The head of a forklift mast is a flat steel plate, 690 mm wide and 25 mm thick, that rises among racking and must not catch on anything. This piece wraps its front and both sides. The plate's front corners have a 27 mm radius, and its sides run straight back for 154 mm from the front edge before they slant inward. Taking the plate's underside as zero height, screw heads on it reach up to 37 mm and should lie below the rim. With the mast down, the window of a laser scanner ahead of it begins 34 mm below zero, and its view must stay free. The heads of the two lift cylinders then stand under the front of this piece, with their tops 40 mm below zero. The only loads are knocks. Fitters hold the head by this piece when they guide the mast in. 200 a year.

A single strip does it: S355, 10 mm thick and 72 mm high, laser-cut and bent twice into a U, then welded to the plate. It is 710 mm wide outside and 172 mm deep.

The height comes from what it must hide and what it must not. It reaches 32 mm below the plate, 2 mm short of the scanner's window, and 40 mm above the plate's underside, 3 mm over the screw heads.

The inside bend radius is 25 mm, two and a half times the thickness, which S355 bends without cracking. The plate's 27 mm corners clear it, so the plate bears on the flats. The ends run 8 mm past the plate's straight sides and leave a ledge for the weld.

Since hands hold it, both long edges and the two ends are broken by 0.5 mm. Fitters must hold it by its sides only, where nothing stands beneath: its front comes down to 8 mm above the cylinder heads, and would crush fingers there.

The part in CadQuery (millimetres):

```python
"""Head band. Its lower edge lies on z = 0, the head plate's underside on z = 32 and the plate's front edge on y = 450."""

import cadquery as cq

EDGE_BREAK = 0.5
BAND_HALF, BAND_Y, BAND_H, BAND_T, BAND_BEND = 355, (440, 612), 72, 10, 25


def head_band_blank():
    depth = BAND_Y[1] - BAND_Y[0]
    inside = (
        cq.Workplane("XY", origin=(0, BAND_Y[0] + BAND_T, 0))
        .box(2 * (BAND_HALF - BAND_T), depth, BAND_H, centered=(True, False, False))
        .edges("|Z and <Y")
        .fillet(BAND_BEND)
    )
    return (
        cq.Workplane("XY", origin=(0, BAND_Y[0], 0))
        .box(2 * BAND_HALF, depth, BAND_H, centered=(True, False, False))
        .edges("|Z and <Y")
        .fillet(BAND_BEND + BAND_T)
        .cut(inside)
    )


def make_head_band():
    return head_band_blank().edges("<Z or >Z or >Y").chamfer(EDGE_BREAK)


result = make_head_band()
```
